- Covers the place where a motor's power lead enters the housing, and keeps water jets out.
- Datum: a point on the housing's flat, which is 44 wide and ends 18 behind the datum. Lengths run along the shaft, rearward positive; heights run up from the flat.
- To be covered: a 9 hole at 8 / -6.2, an 11 window at 8.5 / 5.8, and an M4 earth screw at -8.5 / 7.7 (along / across). Their wires loop up to height 12.
- Gasket: 1 thick, 35 x 30 outside, 28.8 x 23.8 inside; to be squeezed to 0.8.
- Two M3 threads at 0 / ±18.3.
- The lead, 7 across, comes from the front, parallel to the shaft, 6.8 above the flat, in a rubber bush made for a 9 hole in a 2 wall.
- Height limit 25. 200 V inside, flame-retardant, 100 °C.
- 6,000 a year.

With 200 V cores inside, I want the cover itself to insulate. PBT-GF30 V0 does, takes the housing's heat and doesn't feed a flame. It is injection moulded, with one slide for the lead's entry.

The block follows the gasket's outline, 35 x 30, and is 14 high with 2 mm walls and top. That leaves 12 mm inside and, with the gasket, puts the ceiling at 12.8, just over the wire loops. Both the outside and the inside have 1.5° of draft.

The screws sit in two ears outside the gasket, so their threads never enter the sealed room. Under each ear a foot stands 0.8 mm down onto the flat. The screws clamp these feet, and the gasket is squeezed by a fifth however hard they are tightened. The ears are 5 mm thick and just fill the flat's 44 mm.

The entry hole in the front wall is 9 mm, tapered slightly so that the slide draws. Rounded top edges leave nothing for other cables to catch on.

CAD program (FreeCAD, mm):

```python
"""Lead block. x runs rearward; z = 0 is the underside that lies on the squeezed gasket, 0.8 above the housing's flat."""

import math

import FreeCAD as App
import Part
from FreeCAD import Vector

DRAFT = 1.5
CLEARANCE = {2.5: 2.9, 3: 3.4, 4: 4.5, 5: 5.5}
BLOCK_L = 35
BLOCK_W = 30
BLOCK_H = 14
BLOCK_WALL = 2
BLOCK_SCREW_Y, BLOCK_EAR_R, BLOCK_EAR_T = 18.3, 3.7, 5
BLOCK_GASKET_FITTED = 0.8
ENTRY_H, ENTRY_D = 6, 9

ORIGIN = Vector(0, 0, 0)
Z = Vector(0, 0, 1)
SLOPE = math.tan(math.radians(DRAFT))


def drafted_box(length, width, height, corner, rounding):
    """A box on z = 0 with drafted walls, round corners and a rounded top edge."""
    x, y = length / 2 - corner, width / 2 - corner
    draft = math.radians(DRAFT)
    # centre of the top rounding, measured outward from the corner's axis
    cr = corner - (height - rounding) * SLOPE - rounding / math.cos(draft)
    cz = height - rounding

    def on_rounding(angle):
        return Vector(cr + rounding * math.cos(angle), 0, cz + rounding * math.sin(angle))

    start = on_rounding(draft)
    middle = on_rounding((draft + math.pi / 2) / 2)
    end = Vector(cr, 0, height)
    foot = Vector(corner, 0, 0)
    top = Vector(0, 0, height)
    section = Part.Face(Part.Wire([
        Part.LineSegment(ORIGIN, foot).toShape(),
        Part.LineSegment(foot, start).toShape(),
        Part.Arc(start, middle, end).toShape(),
        Part.LineSegment(end, top).toShape(),
        Part.LineSegment(top, ORIGIN).toShape(),
    ]))

    quarter = section.revolve(ORIGIN, Z, 90)
    half = [
        quarter.translated(Vector(x, y, 0)),
        quarter.rotated(ORIGIN, Z, 90).translated(Vector(-x, y, 0)),
        section.extrude(Vector(0, 2 * y, 0)).translated(Vector(x, -y, 0)),
        section.rotated(ORIGIN, Z, 90).extrude(Vector(2 * x, 0, 0)).translated(Vector(-x, y, 0)),
    ]
    other_half = [s.rotated(ORIGIN, Z, 180) for s in half]
    core = Part.makeBox(2 * x, 2 * y, height, Vector(-x, -y, 0))
    return core.multiFuse(half + other_half).removeSplitter()


def block_room():
    return drafted_box(BLOCK_L - 2 * BLOCK_WALL, BLOCK_W - 2 * BLOCK_WALL, BLOCK_H - BLOCK_WALL, 1.2, 0.6)


def block_entry(length):
    """The hole for the power lead's bush, from inside the block out through its front wall."""
    r = ENTRY_D / 2 - 0.03
    return Part.makeCone(r, r + length * math.tan(math.radians(1)), length,
                         Vector(BLOCK_WALL + 1 - BLOCK_L / 2, 0, ENTRY_H), Vector(-1, 0, 0))


def block_ears():
    r = BLOCK_EAR_R
    top_r = r - BLOCK_EAR_T * SLOPE
    y = BLOCK_SCREW_Y
    bar = Part.Face(Part.makePolygon([
        Vector(-r, -y, 0),
        Vector(r, -y, 0),
        Vector(top_r, -y, BLOCK_EAR_T),
        Vector(-top_r, -y, BLOCK_EAR_T),
        Vector(-r, -y, 0),
    ])).extrude(Vector(0, 2 * y, 0))
    end = Part.makeCone(r, top_r, BLOCK_EAR_T, Vector(0, y, 0), Z, 180)
    return bar.multiFuse([end, end.rotated(ORIGIN, Z, 180)]).removeSplitter()


def foot_profile(inset, z):
    r = BLOCK_EAR_R - inset
    y = (BLOCK_W + 0.6) / 2 + inset
    a, b = Vector(-r, y, z), Vector(r, y, z)
    c, d = Vector(r, BLOCK_SCREW_Y, z), Vector(-r, BLOCK_SCREW_Y, z)
    return Part.Wire([
        Part.LineSegment(a, b).toShape(),
        Part.LineSegment(b, c).toShape(),
        Part.Arc(c, Vector(0, BLOCK_SCREW_Y + r, z), d).toShape(),
        Part.LineSegment(d, a).toShape(),
    ])


block = drafted_box(BLOCK_L, BLOCK_W, BLOCK_H, 3, 2.4)
block = block.fuse(block_ears()).removeSplitter()

# feet under the ears: the screws clamp these, and so set the gasket's squeeze
foot = Part.makeLoft([
    foot_profile(0, 0),
    foot_profile(BLOCK_GASKET_FITTED * SLOPE, -BLOCK_GASKET_FITTED),
], True, True)
block = block.multiFuse([foot, foot.rotated(ORIGIN, Z, 180)]).removeSplitter()

block = block.cut(block_room()).cut(block_entry(5))
for y in (BLOCK_SCREW_Y, -BLOCK_SCREW_Y):
    block = block.cut(Part.makeCylinder(CLEARANCE[3] / 2, BLOCK_H + 2, Vector(0, y, -2)))

result = block.removeSplitter()
Part.show(result)
```
